When the power is off, a helper must free a joint's brake with his fingers. I need the part he turns. It passes through the drive housing's wall and turns a cam on the brake by half a turn; the cam has its own detent.

Measured inward from the wall's outer face:
- The wall is 10.5 thick, with a 4 mm bore. Its outer mouth is widened to 6.4 over the first 2 mm, for a 4 × 1.5 O-ring.
- The cam's face is at 12. Its D-shaped bore is 4.1 across, with the flat 1.55 from the axis, and ends at 17.5.

The part must not pull out, and it goes in from outside. Inside, the 1.5 mm between wall and cam can be reached during assembly. Sleeves and straps pass outside, so stay within 10 mm of the wall. It is wiped with disinfectant. 200 a year.

Knob and spindle are one turned piece, so no joint between them can work loose. 303 stainless turns easily and stands the wiping.

The spindle is 3.95 mm in the 4 mm bore and runs through the O-ring. It ends 17 mm inside the wall's outer face, 0.5 short of the cam's floor. A milled flat, 1.5 from the axis and 5.1 long, drives the cam with 0.05 of play.

A groove 3.2 across and 0.65 wide takes an E-clip just behind the wall. The clip fits in the 1.5 mm gap before the cam, so the spindle turns freely but can't come out. As drawn it has 0.25 of end play: 0.15 outward, and 0.1 inward until the flat's shoulder meets the cam. A push on the knob then bears on the cam, so the flat must be made 5.4 long instead of 5.1; the head then meets the wall first, and the end play is 0.35.

The head is 18 across, 4.5 times the spindle, which gives the fingers leverage. It is 7 high and stands 7.2 from the wall, inside the 10 allowed. Its rim is knurled and its edges are chamfered.

The part in build123d (millimetres):

```python
"""Release knob. Its rim is knurled, but drawn smooth; its spindle runs through an O-ring in the housing's wall, and turns the brake's cam. Z runs outward along the spindle, and the wall's outer face is at Z = 50."""

from functools import cache
from build123d import *

MODULE_R = 50
KNOB_D = 18
KNOB_H = 7
SPINDLE_D = 4
BAY_SIDE = 39.5
CAM_X = (31, 38)
SPINDLE_END = 33
SPINDLE_FLAT = 1.5
CLIP_GROOVE = 3.2
CLIP_OD = 7
CLIP_T = 0.6
CUT, LEAD_IN = Mode.SUBTRACT, 0.4


def round_corners(sketch, corners):
    for x, y, r in corners:
        fillet(sketch.vertices().sort_by_distance((x, y, 0))[0], r)


def outline(*corners):
    """A polygon; a corner's third number is its radius."""
    with BuildSketch() as sketch:
        Polygon(*[c[:2] for c in corners], align=None)
        round_corners(sketch, [c for c in corners if len(c) > 2 and c[2]])
    return sketch.sketch


def oblong(x0, x1, y0, y1, r=0):
    return outline((x0, y0, r), (x1, y0, r), (x1, y1, r), (x0, y1, r))


def layer(sketch, start, end, mode=Mode.ADD, plane=Plane.XY):
    """Extrudes a sketch between two heights above a plane."""
    extrude(plane.offset(start) * sketch, end - start, dir=plane.z_dir, mode=mode)


def broken(profile):
    """A profile of (radius, z) whose corners with a third number are chamfered by it."""
    points = []
    for k, corner in enumerate(profile):
        here = Vector(corner[:2])
        neighbours = (profile[k - 1], profile[(k + 1) % len(profile)])
        points += [tuple(here + (Vector(p[:2]) - here).normalized() * corner[2])[:2] for p in neighbours] if len(corner) > 2 else [corner]
    return points


def turned(profile):
    with BuildPart() as body:
        with BuildSketch(Plane.XZ):
            Polygon(*broken(profile), align=None)
        revolve(axis=Axis.Z)
    return body.part


@cache
def make_ring(bore_d, outside, width, start=0):
    return turned([(bore_d / 2, start), (outside / 2, start), (outside / 2, start + width), (bore_d / 2, start + width)])


def make_shaft(profile, flats):
    with BuildPart() as shaft:
        add(turned(profile))
        for across, start, end in flats:
            layer(oblong(across, 8, -8, 8), start, end, CUT)
    return shaft.part


KNOB_Z, CLIP_Z = MODULE_R + 0.2, BAY_SIDE - 0.1 - CLIP_T
KNOB_PROFILE = [(0, SPINDLE_END), (SPINDLE_D / 2 - 0.025, SPINDLE_END, LEAD_IN), (SPINDLE_D / 2 - 0.025, KNOB_Z), (KNOB_D / 2, KNOB_Z, 0.5), (KNOB_D / 2, KNOB_Z + KNOB_H, 1), (0, KNOB_Z + KNOB_H)]
KNOB_GROOVE, KNOB_FLATS = (CLIP_GROOVE, CLIP_Z - 0.05, CLIP_Z + CLIP_T), [(SPINDLE_FLAT, SPINDLE_END, CAM_X[1] + 0.1)]

d, start, end = KNOB_GROOVE
with BuildPart() as knob:
    add(make_shaft(KNOB_PROFILE, KNOB_FLATS))
    add(make_ring(d, CLIP_OD, end - start, start), mode=CUT)

result = knob.part
```
